- A toy robot's left arm, gripping a steering wheel. The wheel swings, and turns the torso through the right arm; this arm follows, and its shoulder slides in the torso to allow it.
- Datum: the shoulder's upright axis, at the arm's mid-height.
- Torso: a flat pad lies 5.65 mm above the datum and a 3.2 mm thick bar 5.45 mm below. Both have slots 3.25 mm wide, in which the shoulder can slide 0.3 mm back and 2.8 forward. The torso closes round the shoulder in two halves.
- Wheel: a 2.65 mm upright hole in the rim, 41.3 mm from the shoulder. The rim lies 2.9 to 7.1 mm below the datum.
- Motion: 43 degrees against the torso, about once a second. The thumb must stay in the rim when the car is upside down.
- Loads: about 2.5 N at the thumb in play, and a child's 90 N pull.
- 200,000 a year; moulds open straight.

The arm is moulded in ABS and parted at mid-height. It is cored from below, which leaves about 1.5 mm over the upper arm and keeps the hollow out of sight.

Two 3 mm pins, above and below, turn and slide in the torso's slots and are trapped as its halves close. If they share the 90 N pull, the lower one bends under 45 N at 1.3 mm or so, about 22 MPa. The real share needs a test.

That pin stands on a column, which crosses the hollow for 9 mm. Left free there, the column would be the weak spot: the same 45 N would bend its root at 10.3 mm, to about 48 MPa, where ABS yields at 40 or so. So two 1 mm ribs join the column to the hollow, one to its back wall and one to its nearer side wall, each from the root as far down as that wall goes. The back rib alone would leave nearly 50 MPa under a sideways pull. With both, the section modulus grows from 9.7 to at least some 23 mm³, fore and aft as well as sideways, and the stress falls to about 20 MPa. The column tapers evenly, from 4.4 mm at its foot to 4.6 at its root, as a foot even 0.06 mm proud would catch on the mould's core.

A pin alone would let the arm tip in a slot. So a 9 mm boss faces the pad, and a heel reaches 4.9 mm behind the lower pin's axis along the bar. Together they stand 10.8 mm high in the 11.1 mm gap, which leaves 0.3 mm of play.

The thumb is a 2.4 mm peg that reaches through the rim's whole 4.2 mm, so that it can lift a little without coming out.

The part in build123d (millimetres):

```python
"""Left arm. Heights are above the floor, so the brief's datum is at (0, 0, 66)."""

import math
from functools import cache
from build123d import *

DRAFT = 0.7
LEAN = 0.03
LEAD_IN = 0.3
COLUMN_X = 69.5
WHEEL_Z = 61
RIM_H = 4.2
THUMB_R, THUMB_ANGLE, THUMB_D = 23.5, 57, 2.4
WAIST_X = 123.4
SHOULDER_Y, ARM_Z, ARM_HALF, PIN_D = 24, 66, 5.4, 3
ARM_BOSS_D, HEEL = 9, (4.9, 4)  # a boss above and a heel below keep the sliding arm level. Heel: reach behind the pin, width
UPPER_ARM = [(-20, 11.2, 4.5, 4.3), (-16, 11.1, 5.2, 4.7), (-10.5, 9.5, 5.8, 5), (-5.5, 6.5, 7, 5.1), (-0.5, 2.3, 7.4, 5.1), (3.2, 0.8, 5.5, 4.7), (5, 0.2, 3.1, 3), (5.5, 0, 1.2, 1.2)]
FOREARM = [(-32.2, 7.3, 4.3, 4.1), (-31.4, 7.5, 5.7, 5.5), (-30, 7.7, 5.8, 5.6), (-29, 7.9, 5.1, 4.9), (-27, 8.4, 5.3, 5.1), (-22, 10.2, 5.7, 5.5), (-18.8, 11.7, 6, 5.8), (-17, 11.8, 5.7, 5.4), (-16.2, 11.4, 4, 3.9)]
FIST = [(-44.3, 8.2, 1.6, 1.6), (-43.6, 8, 3, 2.9), (-41.2, 7.5, 4.1, 3.7), (-37.5, 6.8, 4.9, 4.4), (-34.2, 6.8, 4.7, 4.6), (-30.8, 7.2, 3.5, 3.6)]
ARM_CORE = [(-41, 7.5, 2.1, 2), (-37.5, 6.8, 3.1, 2.9), (-32.3, 7.2, 2.6, 2.8), (-27, 8.4, 3.5, 3.6), (-21, 10.6, 3.8, 3.9), (-16, 11.1, 3.3, 3.3), (-10.5, 9.5, 3.9, 3.5), (-5.5, 6.5, 4.9, 3.6), (-0.5, 2.2, 5.4, 3.6), (3.8, 0.6, 3.4, 2.8)]
ARM_L = (Vector(WAIST_X - COLUMN_X, SHOULDER_Y) - Vector(THUMB_R, 0).rotate(Axis.Z, THUMB_ANGLE)).length


def Post(d, root, tip, draft=DRAFT, mode=Mode.ADD):
    """A drafted boss from the height of its root to that of its tip, where it is d across."""
    high = abs(tip - root)
    foot = Plane((0, 0, root), x_dir=(1, 0, 0), z_dir=(0, 0, tip - root))
    return BasePartObject(Solid.make_cone(d / 2 + high * math.tan(math.radians(draft)), d / 2, high, foot) if draft else Solid.make_cylinder(d / 2, high, foot), mode=mode)


def Rib(length, width, root, tip, draft=DRAFT, mode=Mode.ADD):
    """A drafted block from the height of its root to that of its tip, where it is length by width."""
    high = abs(tip - root)
    more = high * math.tan(math.radians(draft))
    wedge = Solid.make_wedge(length + 2 * more, high, width + 2 * more, more, more, length + more, width + more)
    upright = Location((0, 0, root), (math.copysign(90, tip - root), 0, 0)) * Location((-length / 2 - more, 0, -width / 2 - more))
    return BasePartObject(wedge.moved(upright), mode=mode)


def Turned(*corners, mode=Mode.ADD):
    """A body of revolution about z, from the (radius, z) corners of its section."""
    return BasePartObject(Solid.revolve(Face(Wire.make_polygon([(r, 0, z) for r, z in corners])), 360, Axis.Z), mode=mode)


def Peg(d, root, tip, draft=0.0):
    """A peg that is d across at its root, with a lead-in at its tip."""
    way, r = math.copysign(LEAD_IN, tip - root), d / 2 - abs(tip - root) * math.tan(math.radians(draft))
    return Turned((0, root), (d / 2, root), (r, tip - way), (r - LEAD_IN, tip), (0, tip))


def eased(rows, count):
    """Rows at even steps, on curves that pass through the given ones and never overshoot them."""
    steps = [math.hypot(b[0] - a[0], max(abs(b[i] - a[i]) for i in (1, 2, 3))) for a, b in zip(rows, rows[1:])]
    rates = [[(v - u) / h for u, v in zip(a, b)] for a, b, h in zip(rows, rows[1:], steps)]
    slopes = [rates[0], *([2 * p * q / (p + q) if p * q > 0 else 0 for p, q in zip(a, b)] for a, b in zip(rates, rates[1:])), rates[-1]]
    out = []
    for i in range(count):
        s, k = i * sum(steps) / (count - 1), 0
        while k < len(steps) - 1 and s > steps[k]:
            s, k = s - steps[k], k + 1
        t, h = s / steps[k], steps[k]
        out.append([(1 + 2 * t) * (1 - t) ** 2 * a + t * (1 - t) ** 2 * h * p + t * t * (3 - 2 * t) * b + t * t * (t - 1) * h * q for a, b, p, q in zip(rows[k], rows[k + 1], slopes[k], slopes[k + 1])])
    return out


def arch_section(row, base, count):
    """Points over one section: a single arch, or a wide and a narrow one blended together."""
    x, y, *rest = row
    arches = [rest[i : i + 3] for i in range(0, len(rest), 3)]
    wide, high, blend = arches[0][0], max(top for _, top, _ in arches) - base, 14
    points = []
    for k in range(count):
        dy, dz = wide * math.cos(math.pi * k / (count - 1)), high * abs(math.sin(math.pi * k / (count - 1)))
        r = sum(((abs(dy) / w) ** n + (dz / (top - base)) ** n) ** (-blend / n) for w, top, n in arches) ** (1 / blend)
        points.append(Vector(x, y + r * dy * (1 - LEAN * r * dz / wide), base + r * dz))
    return points


def arch(rows, base, wall=0.0, sections=16, points=17):
    """A smooth solid along x that stands on z = base and draws along z; with wall, the skin that far inside it."""
    net = [arch_section(row, base, points) for row in eased(rows, sections)]
    wires = []
    for i, line in enumerate(net):
        before, after = net[max(i - 1, 0)], net[min(i + 1, sections - 1)]
        line = [p + (after[k] - before[k]).cross(line[min(k + 1, points - 1)] - line[max(k - 1, 0)]).normalized() * wall for k, p in enumerate(line)]
        line = [Vector(line[points // 2].X if i in (0, sections - 1) else p.X, p.Y, base if k in (0, points - 1) else p.Z) for k, p in enumerate(line)]
        wires.append(Wire([Edge.make_spline(line, parameters=list(range(points))), Edge.make_line(line[-1], line[0])]))
    return Solid.make_loft(wires)


def oval(centre, across, up, n=2.0):
    """A closed section from its two half axes; n = 2 is an ellipse, and more is fuller."""
    turns = [(math.sin(k * math.pi / 6), -math.cos(k * math.pi / 6)) for k in range(12)]
    points = [Vector(centre) + (Vector(across) * u + Vector(up) * v) / (abs(u) ** n + abs(v) ** n) ** (1 / n) for u, v in turns]
    return Wire([Edge.make_spline(points, periodic=True, parameters=list(range(13)))])


def limb(rows, sections=14):
    """A rounded length of the arm, along x."""
    return Solid.make_loft([oval((x, y, ARM_Z), (0, w, 0), (0, 0, h), 2.3) for x, y, w, h in eased(rows, sections)])


@cache
def right_arm():
    """Upper arm, gauntlet and fist, cored from below; the thumb's peg goes into the wheel's rim."""
    under, top = ARM_Z - ARM_HALF, ARM_Z + ARM_HALF
    with BuildPart() as core:
        add(arch([(x, y, w + 0.35, ARM_Z + h, 4.5) for x, y, w, h in ARM_CORE], under - 1.5, 0, 24))
        with Locations(((ARM_CORE[0][0] + ARM_CORE[-1][0]) / 2, 5)):
            Rib(ARM_CORE[-1][0] - ARM_CORE[0][0] - 1, 40, under - 2, top, 2, mode=Mode.INTERSECT)
        with Locations((3, 0)):  # ribs from the lower pin's column to the back wall and to the nearer side wall
            Rib(6, 0.9, top + 1, under - 3, mode=Mode.SUBTRACT)
        with Locations((0, -3)):
            Rib(0.9, 6, top + 1, under - 3, mode=Mode.SUBTRACT)
    with BuildPart() as arm:
        add([limb(UPPER_ARM), limb(FOREARM, 22), limb(FIST)])
        with Locations((-ARM_L + 0.2, 0.5, ARM_Z)):
            add(limb([(-2.2, 0, 0.8, 0.7), (-1.5, 0, 1.9, 1.7), (0.5, 0, 2.6, 2.15), (3.5, 0, 3, 2.2), (6, 0, 2, 1.6)], 9).moved(Location((0, 0, -ARM_Z), (0, 0, 55))))
        for reach, high in ((3.9, 0.9), (3.3, 2.4)):  # fingers
            with Locations((FIST[2][0] + 0.5, FIST[2][1] + 1.1)):
                Turned((0, ARM_Z - high), (reach - 0.6, ARM_Z - high), (reach, ARM_Z - high + 0.7), (reach, ARM_Z + high - 0.7), (reach - 0.6, ARM_Z + high), (0, ARM_Z + high))
        Post(ARM_BOSS_D, ARM_Z, top)
        with Locations((HEEL[0] / 2, 0)):
            Rib(*HEEL, ARM_Z, under)
        add(core.part, mode=Mode.SUBTRACT)
        Post(PIN_D + 1.4, top - 1, under)  # the lower pin's column, in one taper from the roof of the hollow
        Peg(PIN_D, top, top + 2.4)
        Peg(PIN_D, under, under - 2.6)
        with Locations((-ARM_L, 0)):
            Peg(THUMB_D, ARM_Z, WHEEL_Z - RIM_H / 2)
    return arm.part


with BuildPart() as arm:
    add(right_arm())
    mirror(about=Plane.XZ, mode=Mode.REPLACE)

result = arm.part
```
